In a microscope, part of the image light runs back from an optics block to a camera port. This part encloses that path, so that stray light inside the housing can't reach the camera. Distances run forward from the port's face on the frame.
- Camera adapter: a round spigot of 17.95 mm, whose tip is at 17 mm. It carries this part.
- Optics block: a round port of 21 mm, with its mouth at 124 mm and its floor at 131 mm.
- Block and frame are located separately, so the two ports are never exactly in line. No force may pass to the block.
- The adapter and this part go in together from behind, through a 21 mm bore in the frame.
- The light needs 16 mm clear.
- No load but its own weight; 5 to 40 °C; 1,000 a year.

Only one end may be held, because a tube fixed at both would push on the optics block. I cement it over the adapter's spigot and let the other end stand free in the block's port.

Standard drawn aluminium tube, 20 x 1 mm, fits both. Its 18 mm bore leaves 1 mm round the 16 mm beam. It is only 0.05 mm over the spigot, and drawn tube can vary by more than that, so the spigot's end is reamed to 18 mm, 8 mm deep, to slide on. Its outside has 0.5 mm all round in the port and in the frame's bore, which takes up the misalignment, but only if the tube is cemented on straight. The 0.05 mm of play over 6 mm lets the free end lean by 0.05 / 6 x 115 mm = 1 mm, enough to touch the block, so a jig must hold the tube in line with the adapter until the cement has set.

The length is 118 mm. That gives 6 mm of overlap on the spigot and 5 mm inside the block, where the end stops 2 mm short of the floor. Light has no straight way in from the side.

It weighs 59.7 mm² x 118 mm x 0.0027 g/mm³ = 19 g, so the 6 mm joint can carry it. The tube is sawn to length, reamed at that end and anodised black, to dull reflections along the bore.

The part in FreeCAD (millimetres):

```python
"""Camera tube. z = 0 is the port's face on the frame and z runs back, so the brief's forward distances are negative here."""

import FreeCAD as App
import Part
from FreeCAD import Vector

LIGHT_TUBE = 20
CAMERA_TUBE = (-129, -11)


def make_light_tube(z0, z1):  # its free end stands in a port of the optics block
    base = Vector(0, 0, z0)
    tube = Part.makeCylinder(LIGHT_TUBE / 2, z1 - z0, base)
    bore = Part.makeCylinder((LIGHT_TUBE - 2) / 2, z1 - z0, base)
    return tube.cut(bore)


result = make_light_tube(*CAMERA_TUBE)
Part.show(result)
```
